A drone's slide-in battery needs a case for two lithium pouch cells, stacked 35 wide, 62 long and 16 mm high under a 3 mm foam pad that should be squeezed by about a third. Datum: the centre of the bay's mouth. The bay is 39.7 x 21.3 mm there and narrows to 38.3 x 20 mm at 67 mm deep, measured between its rails; between the two upper rails, 16.4 mm apart, the roof lies 13 mm above centre. At 68.5 mm a plug's blades enter a socket whose face is 14 x 5 mm, 2.5 mm above centre. A stop on the bay's floor, 1 to 8.6 mm right of centre seen from the mouth and 24 mm in, reaches up to 10.5 mm below centre and is there to catch a pack pushed in upside down. Outside the mouth a 39 x 22.5 mm circuit board stands 2.8 mm behind it, its centre 3.3 mm below the mouth's, and must be open to a soldering iron; a button 9.3 mm right of centre and a charging plug 8.2 mm left of it, both 10.2 mm below centre, push on the board. An end cap with a sprung latch closes the pack from 4.65 mm behind the mouth, with screws at (±17.3, -12.5) and (±13.5, 16.3). The latch's spring stands on the case, 11.7 mm above centre and 7 mm behind the mouth, and the latch's hook, 11 mm wide, sinks to 18.6 mm above centre. The case must resist fire from a failing cell. Yearly need: 60,000.

Fire decides the material, a flame-retardant PC-ABS that must be rated V0 at 0.9 mm or thinner, since the rating depends on thickness and the tray's walls are only 0.92 mm. It goes out by itself after a small flame; whether it withstands a burning cell is to be tested. The long sleeve is moulded over one deep core, fed through a sprue on the closed end so that the plastic flows evenly round the core and does not push it aside. The sleeve starts at 39.4 x 21.0 mm and narrows by 0.55 degrees a side, inside and out, so its wall stays at 1.0 mm and it follows the bay's taper. Its floor slopes too, so the lower cell needs a strip of adhesive tape, 0.6 mm thick, under its rear end to lie level. Above the cells about 2.1 mm is then left at mid-length, which squeezes the 3 mm pad by 30 %; flat on the floor they would leave 2.4 mm, and the squeeze would be only 19 %. Behind the sleeve a wider tray holds the board with its back open for soldering, and ribs on the board's cell side take the push of button and charging plug. A 1.0 mm flange meets the end cap and sits inside its rim. Its edge is set back by 0.1 mm all round, since a flange with the exact shape of the room in the cap would have no play there and might bind. A rib, 0.9 mm wide at its front end, stands about 2.1 mm above the sleeve's top, 4 mm off centre: the right way up it passes freely, and upside down it meets the stop long before the contacts touch.

The part in build123d (millimetres):

```python
"""Battery case, placed as in the drone: the centre of the bay's mouth is at (0, 46.5, 23.5); x points left seen from the mouth, y out of the bay and z up."""

import math
from functools import cache
from build123d import *

WALL = 1.0
DRAFT = 0.7  # ribs, bosses and inner walls
SIDE_DRAFT = 2.0  # outer walls
SMALL_CLEAR = 1.7
FLOOR_Z, CHINE_Z, SEAM_Z, DECK_Z = 3.0, 6.5, 20.5, 36.5
FLANK_X = 24.15
WIDEST_X = 24.7
TAIL = [(FLANK_X, 55.9, 6.5), (0, 58.8, 150)]
PACK_Y, PACK_Z, PACK_HALF, PACK_DRAFT = (-22.0, 46.5), 23.5, (19.7, 10.5), 0.55
KEY_X = 4.0
KEY_Z = 35.5
CAP_Y, CAP_TOP = 51.15, 45.4
TRAY_X, TRAY_Z = 21.6, (7.4, 35.2)
PORT_Z = 13.3
PORT_X = 8.2
BUTTON_X = -9.3
GAUGE_Z = 25.2
HOOK_HALF = 5.5
LATCH_TRAVEL = 2.3
LATCH_Y = (52.3, 54.8, 56.0)
LATCH_SPRING_Z = (35.2, 43.0)
PACK_BOARD, PACK_BOARD_AT = (39.0, 22.5), (49.3, 20.2)
PACK_SCREW_AT, PACK_SCREW_Y, CAP_SCREW_AT = (17.3, 11.0), 47.9, (13.5, 39.8)  # the lower pair also clamps the board
PLUG_Z = 26.0
PLUG_TOP = 31.0


def tan(degrees):
    return math.tan(math.radians(degrees))


def rect(x0, x1, y0, y1, r=0):
    return [(x0, y0, r), (x1, y0, r), (x1, y1, r), (x0, y1, r)]


def centred(w, h, r=0, at=(0, 0)):
    return rect(at[0] - w / 2, at[0] + w / 2, at[1] - h / 2, at[1] + h / 2, r)


def both(half):
    """A whole outline from its half on the +x side."""
    return [*half, *((-c[0], *c[1:]) for c in reversed(half) if c[0])]


def outline(corners, z=0.0, inset=0.0):
    """The closed wire through rounded corners at height z, moved inward by inset."""
    points = [Vector(c[0], c[1], z) for c in corners]
    hand = math.copysign(1, sum(a.cross(b).Z for a, b in zip(points, points[1:] + points[:1])))
    bends = []
    for k, corner in enumerate(corners):
        come, go = (points[k] - points[k - 1]).normalized(), (points[(k + 1) % len(points)] - points[k]).normalized()
        turn = math.atan2(come.cross(go).Z, come.dot(go)) * hand
        inward = Vector(-come.Y - go.Y, come.X + go.X).normalized() * hand
        tip = points[k] + inward * (inset / math.cos(turn / 2))
        r = max(corner[2] - inset * math.copysign(1, turn), 0.15) if len(corner) > 2 and corner[2] else 0
        reach, sag = r * abs(math.tan(turn / 2)), math.copysign(r / math.cos(turn / 2) - r, turn)
        bends.append((tip - come * reach, tip + inward * sag, tip + go * reach))
    edges = []
    for bend, following in zip(bends, bends[1:] + bends[:1]):
        if (bend[2] - bend[0]).length > 1e-6:
            edges.append(Edge.make_three_point_arc(*bend))
        if (following[0] - bend[2]).length > 1e-6:
            edges.append(Edge.make_line(bend[2], following[0]))
    return Wire(edges)


def lofted(*sections, plane=Plane.XY):
    """A ruled loft through sections (corners, height, inset)."""
    return Solid.make_loft([outline(*s) for s in sections], ruled=True).transform_shape(plane.reverse_transform)


def prism(corners, z0, z1, draft=DRAFT, inset=0.0, plane=Plane.XY):
    """An extrusion that has the outline at z0 and narrows by draft toward z1."""
    if draft:
        return lofted((corners, z0, inset), (corners, z1, inset + abs(z1 - z0) * tan(draft)), plane=plane)
    return Solid.extrude(Face(outline(corners, z0, inset)), (0, 0, z1 - z0)).transform_shape(plane.reverse_transform)


def prism_y(corners, y0, y1, draft=DRAFT, inset=0.0):
    return prism(corners, -y0, -y1, draft, inset, Plane.XZ)


def prism_x(corners, x0, x1, draft=DRAFT, inset=0.0):
    return prism(corners, x0, x1, draft, inset, Plane.YZ)


def block(x0, x1, y0, y1, z0, z1):
    return prism(rect(x0, x1, y0, y1), z0, z1, 0)


def pin(d, z0, z1, at=(0, 0), draft=DRAFT, plane=Plane.XY):
    """A boss or core pin of diameter d at z0 that narrows by draft toward z1."""
    long = abs(z1 - z0)
    foot = Plane(plane.from_local_coords((*at, z0)), plane.x_dir, plane.z_dir * (z1 - z0))
    return Solid.make_cone(d / 2, d / 2 - long * tan(draft), long, foot) if draft else Solid.make_cylinder(d / 2, long, foot)


def pin_y(d, y0, y1, at=(0, 0), draft=DRAFT):
    return pin(d, -y0, -y1, at, draft, Plane.XZ)


def pair(*shapes):
    """Features of the left side, with their mirror images."""
    return [*shapes, *(s.mirror(Plane.YZ) for s in shapes)]


def join(*shapes):
    for shape in shapes:
        add(shape)


def cut(*shapes):
    for shape in shapes:
        add(shape, mode=Mode.SUBTRACT)


SIDES = (1, -1)


def flank_inset(z):
    """How far the drone's side wall has leant in at height z."""
    return (z - DECK_Z) * tan(SIDE_DRAFT)


PACK_SCREWS = [(s * PACK_SCREW_AT[0], PACK_SCREW_AT[1]) for s in SIDES]
CAP_SCREWS = [(s * CAP_SCREW_AT[0], CAP_SCREW_AT[1]) for s in SIDES]
SOCKET = (14.0, 5.0)


def cap_form(wall=0.0):
    """The battery's end cap, or with wall the room inside it: it bulges at the height of the seam in the drone's side wall and is bevelled underneath."""
    def plan(half, back):
        return both([(0, TAIL[1][1] + back, 140), (half - 0.15 - 0.02 * (TAIL[0][1] + back - CAP_Y), TAIL[0][1] + back, TAIL[0][2]), (half + 0.05, CAP_Y - 10, 0)])
    top = FLANK_X - flank_inset(CAP_TOP)
    sections = [(plan(WIDEST_X - 0.6, 0.5), FLOOR_Z + 0.4 + wall, wall + 2.2), (plan(WIDEST_X - 0.6, 0.5), CHINE_Z + 0.4 * wall, wall),
                (plan(WIDEST_X, 1.9), SEAM_Z, wall), (plan(top, -0.3), CAP_TOP + 0.2 - wall, wall)]
    lean = prism_y(rect(-40, 40, FLOOR_Z + 0.45 + wall, CAP_TOP - wall), CAP_Y - bool(wall), 70, DRAFT)
    return lofted(*sections) & lean


def case_room():
    sleeve = prism_y(centred(2 * PACK_HALF[0], 2 * PACK_HALF[1], 1.6, (0, PACK_Z)), PACK_Y[1] + 1.5, PACK_Y[0] + WALL, PACK_DRAFT, WALL - 0.02)
    return sleeve + prism_y(rect(-TRAY_X, TRAY_X, *TRAY_Z, 2.5), CAP_Y + 2, PACK_Y[1] + WALL, DRAFT, WALL - 0.1)


def pack_screw_seats():
    return [pin_y(3.0, PACK_Y[1] - 1, PACK_SCREW_Y, at, 0) for at in PACK_SCREWS]


@cache
def make_battery_case():
    """A sleeve for the cells, a tray in which the board lies open to the soldering iron, and a flange that the cap is screwed to."""
    with BuildPart() as part:
        join(prism_y(centred(2 * PACK_HALF[0], 2 * PACK_HALF[1], 1.6, (0, PACK_Z)), PACK_Y[1], PACK_Y[0], PACK_DRAFT))
        chamfer(part.edges().group_by(Axis.Y)[0], 0.5)
        join(prism_y(rect(-TRAY_X, TRAY_X, *TRAY_Z, 2.5), CAP_Y, PACK_Y[1]))
        join(cap_form(WALL + 0.1) & block(-30, 30, CAP_Y, CAP_Y + WALL, 0, 50))  # the flange, with 0.1 play inside the cap's rim
        cut(case_room(), prism_y(centred(*SOCKET, 0.5, (0, PLUG_Z)), PACK_Y[0] - 1, PACK_Y[0] + 2, 0))
        # ribs behind the board, where the button and the plug push, and beside it; the blade that lifts the latch's spring off its ledges
        join(*(block(x - 0.5, x + 0.5, PACK_Y[1] + 0.5, PACK_BOARD_AT[0] - 0.15, TRAY_Z[0] + 0.5, PORT_Z + 0.3) for x in (BUTTON_X, PORT_X - 5.5, PORT_X + 5.5)))
        x, y = PACK_BOARD[0] / 2, PACK_BOARD_AT[0]
        join(*pair(prism([(x - 0.6, PACK_Y[1] + 0.5), (TRAY_X - 0.5, PACK_Y[1] + 0.5), (TRAY_X - 0.5, y + 1), (x + 0.15, y + 1), (x + 0.15, y - 0.05), (x - 0.6, y - 0.05)], GAUGE_Z, GAUGE_Z + WALL, 0)))
        seat, root, tip = LATCH_SPRING_Z[0], PACK_Y[1] + 0.5, LATCH_Y[1] - 0.1
        join(prism_x([(root, seat - 1.7), (tip, seat - 1.4), (tip, seat - 0.3), (tip - 0.3, seat), (CAP_Y + WALL, seat), (root, seat - 0.7)], -1, 1, 0) & prism_y(rect(-0.6, 0.6, 20, 50), root, tip, 0.55))
        # screw cups and holes; the notch that the latch's hook sinks into
        join(*(pin_y(4.9, PACK_Y[1] + 0.3, PACK_BOARD_AT[0], at) - block(-30, 30, 0, 60, PACK_Z - PACK_HALF[1] + 0.6, 50) for at in PACK_SCREWS))
        cut(*pack_screw_seats(), *(pin_y(SMALL_CLEAR, PACK_Y[1], CAP_Y + 2, at, 0) for at in PACK_SCREWS + CAP_SCREWS))
        cut(block(-HOOK_HALF - 0.4, HOOK_HALF + 0.4, CAP_Y - 1, CAP_Y + 2, CAP_TOP - WALL - LATCH_TRAVEL - 0.2, 50))
        # the key, off centre on top
        key = prism_y(rect(KEY_X - 0.45, KEY_X + 0.45, PLUG_TOP, KEY_Z), PACK_Y[0] + 0.6, CAP_Y + 0.5, -PACK_DRAFT)
        join(key - case_room())
    return part.part


result = make_battery_case()
```
